- Holds the inner end of the M12 bolt that clamps a wheel's bearing stack to a 15 mm steel wall (S355) in a powered skate.
- It sits in the wall's 35 mm bore, which has a 0.5 mm chamfer, on the motor side. Take that face as zero.
- The wheel's axle fills the same bore from 3.5 mm inward; the two must not touch.
- The bolt's tip ends 19 mm out from the face, on the motor side.
- A reducer of 120 mm diameter stands on the same face, its axis 84 mm from the bolt's.
- Pull: up to 82 kN, the proof load of a class 12.9 bolt.
- Nobody can hold it with a spanner once the motors are in.
- 1,200 a year.

With no room for a spanner, the nut has to hold itself. A 3 mm spigot of 35.04 mm presses into the bore and keeps the nut in place until the bolt arrives; it ends 0.5 mm short of the axle. From then on, friction under the 40 mm flange holds it. The flange rubs at about 19 mm radius and the thread at about 6, so the flange wins at equal friction.

The flange bears on a ring from 36 to 40 mm, 239 mm². At the full 82 kN that is 343 MPa, just under the wall's yield, so the flange should not be smaller. A 45 degree cone backs the 3 mm flange and runs down to a 28 mm boss, which stays 10 mm from the reducer.

Spigot and boss together give 18 mm of thread, 1.5 times the bolt's diameter. The nut is turned and tapped from tempered 42CrMo4 bar, to match a class 12.9 bolt, and blackened.

CAD program (CadQuery, mm):

```python
"""Axle nut. Pressed into the axle's seat from the motor bay; its cone clears the reducer"""

import cadquery as cq

LEAD_IN = 0.5  # chamfer on seats and shaft ends
BUSH_GRIP = 0.04  # bushes, drawn cups and axle nuts are this much over their seats
AXLE_D = 35
NUT_FLANGE = (40, 3)
NUT_BOSS = (28, 15)
NUT_SPIGOT = 3

NUT_SPIGOT_D = AXLE_D + BUSH_GRIP
NUT_CONE = (NUT_FLANGE[0] - NUT_BOSS[0]) / 2

nut = (
    cq.Workplane("XZ")
    .polyline(
        [
            (0, -NUT_BOSS[1]),
            (NUT_BOSS[0] / 2, -NUT_BOSS[1]),
            (NUT_BOSS[0] / 2, -NUT_FLANGE[1] - NUT_CONE),
            (NUT_FLANGE[0] / 2, -NUT_FLANGE[1]),
            (NUT_FLANGE[0] / 2, 0),
            (NUT_SPIGOT_D / 2, 0),
            (NUT_SPIGOT_D / 2, NUT_SPIGOT - LEAD_IN),
            (NUT_SPIGOT_D / 2 - LEAD_IN, NUT_SPIGOT),
            (0, NUT_SPIGOT),
        ]
    )
    .close()
    .revolve(360, (0, 0), (0, 1))
    .faces(">Z")
    .workplane(origin=(0, 0, NUT_SPIGOT))
    .hole(12)  # M12
)

result = nut
```
